An artificial thumb's metal frame, drive screw and links need an outer skin. With z measured from the base joint toward the tip and y toward the palm, it covers z = 18 to about 62. The frame inside is 10.4 mm wide up to z = 29.5 and reaches back to y = -12.7; beyond, it is 8 mm wide and reaches back to y = -11.5. Its back edges are rounded, by 5 mm up to z = 29.5 and by 3 mm from z = 33.7 on. Two links, 1 mm thick, swing beside it between 4.05 and 5.05 mm from the middle plane. The pin through their tip ends is fitted after the skin. It travels from z = 54.3 to 61.8, between y = -6.5 and -7.5, and its head and clip, up to 4.5 mm across, stand out to 6.4 mm from the middle plane. The end joint is at z = 58 and bends about 60 degrees toward the palm. The skin goes on from the tip end, over a joint piece already in place, 8 mm wide and reaching y = 3.3 on the palm side. A rubber cover's neck, 17 mm wide inside, is stretched over its root and must not creep off. Clinics want to see the small brass link at the back, near z = 52. The thumb may be 20 mm wide. 150 are needed yearly.

Rounded outside and stepped inside, the skin is printed in PA12 and bonded to the frame with 0.2 mm of room on each side.

Its root is 18.6 mm wide, so the rubber neck is stretched by about a tenth, and a ridge at the back keeps it on. Inside, a way 10.8 mm wide lets the links swing. Two notches 1.6 mm wide on the palm side of the root take them when the thumb is shut.

The end is cut back on the palm side, from z = 61.6 to about 56, to let the tip bend. A slot 5 mm wide at the back shows the brass link.

Because the skin must pass over the joint piece, its inside cannot narrow toward the root. This leaves the two palm-side corners only about 0.5 mm thick. They carry no joint load, but they are the place to look for cracks after a knock.

The part in CadQuery (millimetres):

```python
"""Thumb shell."""

import math
import cadquery as cq

THUMB_RANGE = 60
PIVOT_D = 3
E_CLIP = (1.9, 4.5, 0.5)
FUSE_LENGTH = 7
THUMB_LENGTH, THUMB_CRANK = 58, 7.5
FRAME_WIDTH = 8
FRAME_BOSS = 10.4
FRAME_EYE = 3.3
BULKHEAD_END = 29.5
GUIDE_BACK = -11.5
FRAME_ROUNDS = (5, 3)
ROUND_END = BULKHEAD_END + FRAME_ROUNDS[1] + 1.2  # from here to the tip the frame's back edges are fully rounded
THUMB_ROWS = [(18, -9.3, 9.3, -14.6, 6, 2.4), (28, -8.8, 8.8, -14.1, 5.2, 2.4), (40, -8, 8, -13, 4.8, 2.5),
              (52, -7.8, 7.8, -13, 4.8, (3.2, 2.6)), (63, -7.6, 7.6, -13, 4.8, (3.2, 2.6))]
THUMB_TIP_ROWS = [(4, -7.5, 7.5, -12, 4.5, (2.5, 3)), (10, -7.6, 7.6, -11.2, 4.2, (2.4, 3.8)), (14, -7.5, 7.5, -10.4, 2.8, (2.4, 4)),
                  (17.5, -7, 7, -9.6, -0.2, (2.6, 4)), (20, -5.8, 5.8, -8.8, -3.4, 3), (21, -4, 4, -7.8, -5.6, 2.6)]
LINK_WAY = [(4.8, THUMB_ROWS[0][0]), (2.55, 28), (2.2, 31), (-3, THUMB_LENGTH), (-3, 70), (-10.4, 70), (-10.4, 52), (-9.1, 46), (-9.1, THUMB_ROWS[0][0])]
LINK_NOTCH = (1.6, 26)  # width, z of its end
THUMB_SLOT = (27, 30.5, 5)  # the frame's bulkhead shows through the shell's back: z of the centres of the slot's round ends, width
NECK_BEAD = (16, 1.5, 2)  # keeps the gaiter's neck on as the thumb closes: diameter, height, length


def flexed(point, angle):
    """(y, z) after turning toward the palm."""
    c, s = math.cos(math.radians(angle)), math.sin(math.radians(angle))
    return point[0] * c + point[1] * s, point[1] * c - point[0] * s


def polar(radius, angle):
    return radius * math.cos(math.radians(angle)), radius * math.sin(math.radians(angle))


def clevis(pin, line):
    """Where the nut's pin stands on its line for a place of the drive pin."""
    return line, pin[1] - math.sqrt(FUSE_LENGTH**2 - (pin[0] - line) ** 2)


THUMB_PIN = flexed((-THUMB_CRANK, 0), -THUMB_RANGE / 2)
THUMB_DRIVE_PIN = (THUMB_PIN[0], THUMB_LENGTH + THUMB_PIN[1])
THUMB_CLEVIS = clevis(THUMB_DRIVE_PIN, -THUMB_CRANK)


def at_x(x):
    return cq.Workplane("YZ", origin=(x, 0, 0))  # (y, z), along +X


def at_y(y):
    return cq.Workplane("XZ", origin=(0, y, 0))  # (x, z), along -Y


def slot(plane, u, start, end, width):
    """An upright slot between the centres of its round ends."""
    return plane.center(u, (start + end) / 2).slot2D(end - start + width, width, 90)


def channel(half_width, y0, y1, z, length, radius):
    """A straight way along Z with rounded back edges."""
    return (
        cq.Workplane("XY", origin=(0, (y0 + y1) / 2, z))
        .rect(2 * half_width, y1 - y0)
        .extrude(length)
        .edges("|Z and <Y")
        .fillet(radius)
    )


def even(rows, count):
    """Rows at even steps, on curves that pass through the given ones and never overshoot them."""
    steps = [math.hypot(b[0] - a[0], max(abs(v - u) for u, v in zip(a[1:5], b[1:5]))) for a, b in zip(rows, rows[1:])]
    rates = [[(v - u) / h for u, v in zip(a, b)] for a, b, h in zip(rows, rows[1:], steps)]
    slopes = [rates[0], *([2 * p * q / (p + q) if p * q > 0 else 0 for p, q in zip(a, b)] for a, b in zip(rates, rates[1:])), rates[-1]]
    out = []
    for i in range(count):
        s, k = i * sum(steps) / (count - 1), 0
        while k < len(steps) - 1 and s > steps[k]:
            s, k = s - steps[k], k + 1
        t, h = s / steps[k], steps[k]
        out.append([(1 + 2 * t) * (1 - t) ** 2 * a + t * (1 - t) ** 2 * h * p + t * t * (3 - 2 * t) * b + t * t * (t - 1) * h * q
                    for a, b, p, q in zip(rows[k], rows[k + 1], slopes[k], slopes[k + 1])])
    return out


def section(z, x0, x1, y0, y1, back, front, count=24, seam=90):
    """A closed curve at height z; fullness 2 is an ellipse, 4 nearly square."""
    points = []
    for k in range(count):
        c, s = polar(1, seam + 360 * k / count)
        n = front if s > 0 else back
        reach = (abs(c) ** n + abs(s) ** n) ** (-1 / n)
        points.append(cq.Vector((x0 + x1 + (x1 - x0) * reach * c) / 2, (y0 + y1 + (y1 - y0) * reach * s) / 2, z))
    return cq.Wire.assembleEdges([cq.Edge.makeSpline(points, periodic=True, parameters=list(range(count + 1)))])


def skin(rows, count=14):
    """A smooth solid through rows (z, x0, x1, y0, y1, fullness)."""
    rows = even([(*r[:5], *(r[5] if isinstance(r[5], tuple) else (r[5], r[5]))) for r in rows], count)
    return cq.Solid.makeLoft([section(*row) for row in rows])


start, links, end = THUMB_ROWS[0][0], FRAME_BOSS / 2 + 0.2, THUMB_LENGTH + THUMB_TIP_ROWS[0][0] - 0.4
back, half, (notch, notch_end) = -THUMB_CRANK - FRAME_BOSS / 2 - 0.2, FRAME_WIDTH / 2 + 0.2, LINK_NOTCH

bead = (
    cq.Workplane("XY", origin=(0, THUMB_ROWS[0][3] + NECK_BEAD[0] / 2 - NECK_BEAD[1], start))
    .circle(NECK_BEAD[0] / 2)
    .extrude(NECK_BEAD[2])
)
shell = cq.Workplane(obj=skin(THUMB_ROWS, count=8)).union(bead)

shell = shell.cut(channel(links, back, -4, start, BULKHEAD_END - start + 1.5, 4.5))
shell = shell.cut(channel(half, GUIDE_BACK - 0.05, FRAME_EYE + 0.2, start, THUMB_LENGTH, 3))
shell = shell.cut(
    cq.Workplane("XY", origin=(0, GUIDE_BACK - 0.05, start))
    .box(2 * half, 0.05 - GUIDE_BACK, ROUND_END - start, centered=(True, False, False))
)
shell = shell.cut(at_x(-links).polyline(LINK_WAY).close().extrude(2 * links))
for x in (links - notch / 2, notch / 2 - links):
    shell = shell.cut(slot(at_y(0), x, start, notch_end - notch / 2, notch).extrude(-10))

tip = (
    at_x(-15)
    .polyline([(-20, end), (1.5, end), (7, end - 9.5), (7, 80), (-20, 80)])
    .close()
    .extrude(30)
    .edges("|X")
    .edges(cq.selectors.NearestToPointSelector((0, 1.5, end)))
    .fillet(3)
)
shell = shell.cut(tip)

shell = shell.cut(slot(at_y(-THUMB_CRANK), 0, THUMB_CLEVIS[1] + 2, THUMB_DRIVE_PIN[1] + 1, THUMB_SLOT[2]).extrude(10))  # shows the fuse link
shell = shell.cut(at_x(-15).center(0, THUMB_LENGTH).circle((PIVOT_D + 0.4) / 2).extrude(30))  # shows the end pivot
shell = shell.cut(slot(at_y(-THUMB_CRANK), 0, *THUMB_SLOT).extrude(10))
pin_y = (THUMB_PIN[0] - THUMB_CRANK) / 2  # the drive pin's head and clip run in these notches
shell = shell.cut(slot(at_x(-15), pin_y, THUMB_DRIVE_PIN[1], 80, E_CLIP[1] + 1.7).extrude(30))

result = shell
```
